- Endless track for one side of a 33 kg robot that climbs stairs and drives through mud with 7 kg in its gripper. Two each: 300 a year.
- Datum: midway between the axles, at their height and on the track's centre line.
- End wheels: x = ±222, radius 69, with 44 round grooves of radius 2.3 centred on the rim. They come in pairs, with faces from 5 to 25 on each side of the centre line.
- Upper rollers: x = ±113, z = 63.6, radius 27. Road wheels: x = ±25 and ±100, z = -48.5, radius 18.5. Both are pairs, from 5 to 22 off the centre line.
- The upper rollers adjust 8 mm outward and 4 back.
- One end wheel drives, with a pull of up to 270 N.
- It must not climb off sideways when the robot turns on the spot.

Rubber alone would stretch and jump teeth under 270 N. The track is therefore EPDM cured over two endless aramid cord bands in a two-part mould. Each band has a slot 21 wide and 0.7 thick, one on either side of the guide rib.

The belt is 50 mm wide, as the wheel pairs are, and 2.5 thick. It bends about its cords, 1.25 mm outside the wheel's rim, so the tooth pitch is 2π x 70.25 / 44 = 10.03 mm. Round all wheels that makes 133 teeth. Each is round with a radius of 2, which leaves 0.3 in the groove. The driving wheel holds about 20 of them at once, some 13 N each.

A rib 6 wide and 5 high runs in the 10 mm gap between the wheels and keeps the track on in turns. Outside, 38 cleats stand 6.5 mm high, 35 mm apart, to catch stair edges.

CAD program (CadQuery, mm):

```python
"""Main track, drawn flat about the brief's datum: y is up, where the brief has z, and z runs across the belt."""

import math
import cadquery as cq


def polar(r, angles, about=(0, 0)):
    return [(about[0] + r * math.cos(math.radians(a)), about[1] + r * math.sin(math.radians(a))) for a in angles]


AXLE_X = 222
AXLE_Z = 78
FRONT_LEAN = 4.5
WHEEL_R = 69
WHEEL_TEETH = 44
BELT_W = 50
BELT_T = 2.5
TOOTH_R = 2
RIB_W = 6
RIB_H = 5
CORD_AT, CORD_Z = (0.9, 1.6), (4, BELT_W / 2)  # a band of cords in each half of a belt
CORD_LINE = sum(CORD_AT) / 2
BELT_PITCH = 2 * math.pi * (WHEEL_R + CORD_LINE) / WHEEL_TEETH  # along the cords, about which a belt bends
CLEAT_H = 6.5
CLEAT_FOOT = 4.5
CLEAT_TOP = 2.5
TRACK_CLEATS = 38
ROLLER_R = 27
IDLER_X, IDLER_Z, IDLER_SINK = 113, 141.6, 0.3  # a main track of 133 teeth, into whose tips the idlers press


def wraps(circles):
    """For circles (u, v, r) in anticlockwise order: the angles between which a taut band lies on each."""
    leave = [math.degrees(math.atan2(b[1] - a[1], b[0] - a[0]) - math.acos((a[2] - b[2]) / math.dist(a[:2], b[:2]))) for a, b in zip(circles, circles[1:] + circles[:1])]
    return [(a, a + (b - a) % 360) for a, b in zip(leave[-1:] + leave, leave)]


def band(circles, grow, start, end):
    """The area within a taut band, extruded from z = start to z = end."""
    arcs = [polar(r + grow, (a, (a + b) / 2, b), (u, v)) for (u, v, r), (a, b) in zip(circles, wraps(circles))]
    outline = cq.Workplane("XY", origin=(0, 0, start)).moveTo(*arcs[-1][2])
    for begin, middle, finish in arcs:
        outline = outline.lineTo(*begin).threePointArc(middle, finish)
    return outline.close().extrude(end - start)


def ring(circles, inner, outer, start, end):
    return band(circles, outer, start, end).cut(band(circles, inner, start, end))


TRACK_WHEELS = [(-AXLE_X, 0, WHEEL_R), (AXLE_X, 0, WHEEL_R)] + [(x, IDLER_Z - IDLER_SINK - AXLE_Z, ROLLER_R + TOOTH_R) for x in (IDLER_X, -IDLER_X)]

circles = TRACK_WHEELS
phase = 90 - FRONT_LEAN
cleats = TRACK_CLEATS

spans, stations, length = wraps(circles), [], 0
for k, ((u, v, r), (a, b)) in enumerate(zip(circles, spans)):
    following = circles[(k + 1) % len(circles)]
    stations.append(length)
    length += (r + CORD_LINE) * math.radians(b - a) + math.dist(polar(r, [b], (u, v))[0], polar(following[2], [b], following[:2])[0])


def place(s):
    """The location at a distance s along the belt, with x pointing out of it."""
    s %= length
    k = max(i for i, begin in enumerate(stations) if begin <= s)
    (u, v, r), (a, b) = circles[k], spans[k]
    angle = min(b, a + math.degrees((s - stations[k]) / (r + CORD_LINE)))
    along = s - stations[k] - (r + CORD_LINE) * math.radians(angle - a)
    return cq.Location((u, v, 0)) * cq.Location((0, 0, 0), (0, 0, 1), angle) * cq.Location((r, along, 0))


start, teeth = (WHEEL_R + CORD_LINE) * math.radians((phase - spans[0][0]) % (360 / WHEEL_TEETH)), round(length / BELT_PITCH)

across = cq.Workplane("XY", origin=(0, 0, -BELT_W / 2))
tooth = across.circle(TOOTH_R).extrude(BELT_W).val()
cleat = (
    cq.Workplane("XY", origin=(0, 0, -BELT_W / 2))
    .polyline([
        (BELT_T - 1, -CLEAT_FOOT / 2),
        (BELT_T + CLEAT_H, -CLEAT_TOP / 2),
        (BELT_T + CLEAT_H, CLEAT_TOP / 2),
        (BELT_T - 1, CLEAT_FOOT / 2),
    ])
    .close()
    .extrude(BELT_W)
    .val()
)

loop = ring(circles, 0.02, BELT_T, -BELT_W / 2, BELT_W / 2)
loop = loop.union(
    cq.Workplane("XY")
    .pushPoints([place(start + length * k / teeth) for k in range(teeth)])
    .eachpoint(lambda loc: tooth.moved(loc), True)
)
loop = loop.union(
    cq.Workplane("XY")
    .pushPoints([place(length * k / cleats) for k in range(cleats)])
    .eachpoint(lambda loc: cleat.moved(loc), True)
)
loop = loop.union(ring(circles, -RIB_H, 1, -RIB_W / 2, RIB_W / 2))  # guide rib, between the wheels of each pair
for low, high in (CORD_Z, (-CORD_Z[1], -CORD_Z[0])):
    loop = loop.cut(ring(circles, *CORD_AT, low, high))

result = loop
```
